- Stiffens the lower edge of a sheet-steel cabinet door and guides the pin of its stay.
- Datum: x from the door's middle; y backwards from its front face; z up from the inner face of its bottom flange.
- The rib lies on that flange, which is 438 wide and 45 deep.
- A flat liner closes the door's back at y 43. Three M4 screws hold it from behind at x 0 and ±180, z 13.
- The stay's 8 mm pin stands upright at y 30 and comes up through a slot in the flange, 10 wide, from x −86 to 183. It slides from x 175 with the door shut to x −81 at 120°, where it must stop.
- At that stop the pin pulls with up to 306 N.
- Dry room, opened many times a day.
- 100 a year.

One angle can do both jobs, as the liner's screws and the pin's path meet at the same corner of the door. I fold it from 2 mm DC01 steel, 400 long. The upright leg is 22 high, with three 5.4 mm holes for clinch nuts. The flat leg is 36 deep, so that the slot at y 30 keeps about 19 mm of metal in front of it.

The slot is 8.5 wide, which gives the pin 0.5 mm of play, and 267 long. Its inner end meets the pin at exactly 120°. At the other end 3 mm stay free, so the pin never holds the door off its latch.

At the stop, 306 N on an 8 mm pin and a 2 mm edge is 306/(8 × 2) = 19 MPa, which mild steel carries easily. The slot is laser-cut before folding, and the rib is spot-welded into the door and coated with it.

The part in OpenSCAD (millimetres):

```openscad
// Slotted rib. Here x is the height above the flange (the brief's z), y runs against the brief's x, and z runs forwards from the liner at the brief's y 43.

$fn = 96;
eps = 0.01;

FRAME_T = 2;
M4_CLINCH = 5.4;
RIB = 22;
RIB_L = 400;
RIB_HOLE = 13;
RIB_SCREW_X = [-180, 0, 180];
DOOR_D = 45;
DOOR_SWING = 120;
LINER_Y = DOOR_D - FRAME_T;
HINGE_X = -225;
HINGE_Y = 46.5;
STAY_AT = [-80, 38];
STAY_PIN_AT = [175, 30];
STAY_PIN_D = 8;

STAY = norm(STAY_PIN_AT - STAY_AT);
DX = STAY_AT[0] - HINGE_X;
DY = STAY_AT[1] - HINGE_Y;
OPEN_PIVOT = [
    HINGE_X + DX * cos(DOOR_SWING) - DY * sin(DOOR_SWING),
    HINGE_Y + DX * sin(DOOR_SWING) + DY * cos(DOOR_SWING)
];  // as the open door sees it
SLOT_END = OPEN_PIVOT[0] + sqrt(pow(STAY, 2) - pow(OPEN_PIVOT[1] - STAY_PIN_AT[1], 2));  // the pin's place with the door open
SLOT_L = STAY_PIN_AT[0] + 3 - SLOT_END + STAY_PIN_D;
SLOT_X = (STAY_PIN_AT[0] + 3 + SLOT_END) / 2;

// An angle with clinch nuts in one leg; the other is welded inside a pan's flange.
module angle_rib(length, nuts, leg = RIB) {
    t = FRAME_T;
    step = 360 / $fn;
    difference() {
        rotate([90, 0, 0])
            linear_extrude(length, center = true)
                polygon([
                    // outside of the bend
                    for (a = [180:step:270]) 2 * t * [1 + cos(a), 1 + sin(a)],
                    [RIB, 0],
                    [RIB, t],
                    // inside of the bend
                    for (a = [270:-step:180]) t * [2 + cos(a), 2 + sin(a)],
                    [t, leg],
                    [0, leg]
                ]);
        for (p = nuts)
            translate([p[0], p[1], -eps])
                cylinder(d = M4_CLINCH, h = t + 2 * eps);
    }
}

module make_rib(leg = RIB) {
    angle_rib(RIB_L, [for (y = RIB_SCREW_X) [RIB_HOLE, y]], leg);
}

w = STAY_PIN_D + 0.5;

module slot() {
    translate([-eps, -SLOT_X, LINER_Y - STAY_PIN_AT[1]])
        hull()
            for (side = [-1, 1])
                translate([0, side * (SLOT_L - w) / 2, 0])
                    rotate([0, 90, 0])
                        cylinder(d = w, h = FRAME_T + 2 * eps);
}

difference() {
    make_rib(36);
    slot();
}
```
